- Job: the gripping half of a closure that the wearer of a therapy glove opens and shuts every day.
- It is fixed under each end of a strap 30 mm wide with round ends of 15 mm radius. At one end the patch's centre lies 6 mm from the centre of that radius, toward the strap; at the other it lies on it.
- The same patch also serves a wrist flap 24 mm wide, lying lengthwise along it.
- It grips a looped pile on the glove's back, palm and wrist.
- Load: up to 25 N along the strap. Four fingers load the glove with 0.5 N m each, held over about 85 mm.
- It is worn near skin, with sweat, at 10 to 35 C.
- Quantity: 90,000 a year.

The narrow flap sets the width. At 17 mm the patch leaves 3.5 mm of cloth on each side of it, and 6.5 mm on each side of the strap. A length of 25 mm gives about 4.2 cm², so 25 N is a shear of 6 N/cm². Tape of this kind holds roughly 10 N/cm², which is to be confirmed on the chosen pile.

The material is nylon hook tape, 1 mm thick, die cut to a plain rectangle. The corners have a 3 mm radius: square ones would reach 15.1 mm from the patch's centre, past the strap's round end. The shape is symmetrical, so either end can point along the strap.

The part in CadQuery (millimetres):

```python
"""Hook patch."""

import cadquery as cq

HOOK_T = 1
HOOK_PATCH = (17, 25)
PATCH_R = 3

result = (
    cq.Workplane("XY")
    .rect(*HOOK_PATCH)
    .extrude(HOOK_T)
    .edges("|Z")
    .fillet(PATCH_R)
)
```
